A cam is needed for each end of a toy's cross shaft, so two a toy and 200,000 a year. Distances along the shaft are from the face of the housing boss that it comes out of.

The shaft end reaches 3.85 mm. It is plated steel, 1.97 to 2.006 mm across, smooth, with a flat 0.5 mm deep along that whole length. Nothing else stops the shaft from sliding endways, so the two cams must do it, with a little play.

Once a turn, at 150 rpm, the cam raises a flat nylon foot from 2.5 to 10.2 mm above the shaft's centre and lets it down again. The foot is 9 mm wide, reaches out to 2.85 mm, and presses with up to 2.5 N. Out to 2.75 mm the surrounding pocket has a radius of 10.8 mm. The mechanism is greased and never serviced.

A round disc set off centre gives this lift smoothly and is the easiest cam to mould true. With a radius of 6.35 mm and an offset of 3.85 mm its top runs from 2.5 to 10.2 mm, and it clears the pocket by 0.6 mm. It is 2 mm wide, in acetal, which slides well on nylon.

The shaft end has no knurl, so the grip alone must hold. I make the bore 1.92 mm, within 0.035 either way, which is 0.015 to 0.12 mm tight on any shaft. The flat carries the torque of about 10 mN m and sets the cam's angle.

The bore is blind and 3.7 mm deep. The cam is pressed on until the shaft meets its floor, which leaves 0.15 mm to the boss as end play. The hub round the bore is 4.4 mm across, so the foot, which overhangs the disc, passes 0.3 mm above it at its lowest. A chamfer leads the shaft in.

The model, in FreeCAD:

```python
"""Cam. Its origin is on the shaft's axis in the cam's inner face, 0.15 mm out from the boss; z points out along the shaft."""

import math

import FreeCAD as App
import Part
from FreeCAD import Vector

LEAD_IN = 0.3
PIN_D = 2
END_PLAY = 0.15
CAM_SHAFT_L, CAM_FLAT = 48, 0.5  # a flat at each end, on opposite sides, sets the cams half a turn apart
CASE_X = 18.3
THROW, CAM_BASE, CAM_W = 3.85, 2.5, 2  # the disc's offset, the foot's lowest height above the shaft's centre, and the disc's width
CAM_PRESS = 0.08
ROD_X = CASE_X + 0.2
ROD_T = 1.5
CAM_X = ROD_X + ROD_T + 2 * END_PLAY


def flatted(d):
    """The section of the cam shaft's ends, with the flat at +x."""
    r = d / 2
    x = r - CAM_FLAT
    y = math.sqrt(r**2 - x**2)
    top, bottom = Vector(x, y, 0), Vector(x, -y, 0)
    arc = Part.Arc(top, Vector(-r, 0, 0), bottom).toShape()
    flat = Part.LineSegment(bottom, top).toShape()
    return Part.Face(Part.Wire([arc, flat]))


seat = CAM_SHAFT_L / 2 - CAM_X
cam = Part.makeCylinder(CAM_BASE + THROW, CAM_W, Vector(THROW, 0, 0))
cam = cam.fuse(Part.makeCylinder(CAM_BASE - 0.3, seat + 1)).removeSplitter()
cam = cam.cut(flatted(PIN_D - CAM_PRESS).extrude(Vector(0, 0, seat)))  # the shaft's end meets its floor, which sets the end play
mouth = [e for e in cam.Edges if abs(e.CenterOfMass.z) < 1e-6 and e.Length < math.pi * PIN_D]
cam = cam.makeChamfer(LEAD_IN, mouth)

result = cam
Part.show(result)
```
